Design the casing that joins a 17 mm motor to its miniature gear train in a prosthetic hand; 1,000 a year, greased for life. Heights are from the motor's face, which has a 6 mm pilot and two M2 threads 12 mm apart. Just above the casing's floor, 8 mm rollers run inside a loose steel race of 19.5 mm diameter, which each roller springs outward by 0.03 mm as it passes, and whose two lugs, 1.2 mm wide and 0.8 mm long, must be kept from turning. From 6.1 to 9.9 mm, three needles of 1.5 mm wedge between the casing and flats 8.64 mm from the axis, with 0.06 mm of play, and pass 0.21 N m into it. A drum closes the top: its M21 × 0.5 thread lies between 16 and 18.5 mm, and its flange seats at 19.5 mm. A frame plate runs past, 11.5 mm from the axis.

The plate at 11.5 mm settles the outside at 22.6 mm, and the needles settle the inside: 8.64 + 1.5 + 0.06 = 10.2 mm radius, a bore of 20.4 mm. That leaves a wall of 1.1 mm, and 0.8 mm over the thread, so the cup is steel.

Each needle brings 0.21 / (3 × 0.0102) = 7 N along the track. At the wedge's shallow angle, about 3.2° at the contact, that means some 120 N square to it. The cup is therefore turned from 42CrMo4, hardened to 52 HRC, and ground in the track and in the pilot bore, which puts the motor's shaft on the same axis.

The floor is 1.8 mm thick. The motor screws are countersunk and lie 0.15 mm under its surface, because the rollers pass over them. Two blind holes of 2.5 mm take the race's lugs. The lugs' outer corners lie 1.19 mm from the holes' middles, which leaves 0.06 mm. That is too little for the race to float on its rollers: they spring it out by 0.03 mm, and the motor's pilot can shift by 0.02 mm in its bore, so under 0.01 mm is left for errors in the holes' places. The lugs' outer corners must therefore be broken by 0.2 mm. That leaves 0.13 mm, and the holes may lie 0.05 mm out of place.

CAD program (build123d, mm):

```python
"""Gear cup. Z counts from the wrist's end of the hand: the motor's face, the brief's zero, lies at Z = 49.5."""

from build123d import *

EDGE = 0.3  # lead-in chamfer
CLEAR = {2: 2.4, 2.5: 2.9, 4: 4.3}  # clearance holes
SINK = {2: 4.6}  # countersinks for ISO 10642
MOTOR_Z = 49.5
MOTOR_PILOT = 6
MOTOR_SCREW_R = 6
CUP_D = 22.6
CUP_THREAD = 21
CUP_FLOOR = 51.3
CUP_TOP = 69
CAP_Z = 65.5
MOTOR_SCREW_SUNK = 0.15  # the rollers pass over the heads
RACE_TOP = 53.9
GEAR_CUP = [(CUP_D, MOTOR_Z, CUP_TOP)]
GEAR_CUP_BORE = [(MOTOR_PILOT, MOTOR_Z, CUP_FLOOR), (20, CUP_FLOOR, RACE_TOP - 0.2), (20.4, RACE_TOP - 0.2, CAP_Z - 0.2), (CUP_THREAD, CAP_Z - 0.2, CUP_TOP)]
LUG_H = 0.8
LUG_SEAT_D = 2.5
LUG_SEAT_R = 8.7


def contour(steps, edge):
    """Points (radius, z) along steps, with a chamfer at both ends; a negative edge opens a bore's mouths."""
    points = [(d / 2, z) for d, *span in steps for z in span]
    (r0, z0), (r1, z1) = points[0], points[-1]
    return [(r0 - edge, z0), (r0, z0 + abs(edge)), *points[1:-1], (r1, z1 - abs(edge)), (r1 - edge, z1)] if edge else points


def half_section(steps, bore=0, edge=EDGE, mouth=0.15):
    """Half the section of a round piece; bore is a diameter, or steps that go right through."""
    z0, z1 = steps[0][1], steps[-1][2]
    inside = contour(bore if isinstance(bore, list) else [(bore, z0, z1)], -mouth if bore else 0)
    return profile(contour(steps, edge) + inside[::-1])


def profile(points):
    """A face through points (radius, z), to be revolved about Z."""
    return Face(Wire.make_polygon([(r, 0, z) for r, z in points]))


with BuildPart() as cup:
    revolve(half_section(GEAR_CUP, GEAR_CUP_BORE, 0.2), Axis.Z)
    with Locations((0, 0, CUP_FLOOR)), PolarLocations(MOTOR_SCREW_R, 2, 90):
        CounterSinkHole(CLEAR[2] / 2, SINK[2] / 2 + MOTOR_SCREW_SUNK, 3, 90)
    with Locations((0, 0, CUP_FLOOR)), PolarLocations(LUG_SEAT_R, 2):
        Hole(LUG_SEAT_D / 2, LUG_H + 0.2)

result = cup.part
```
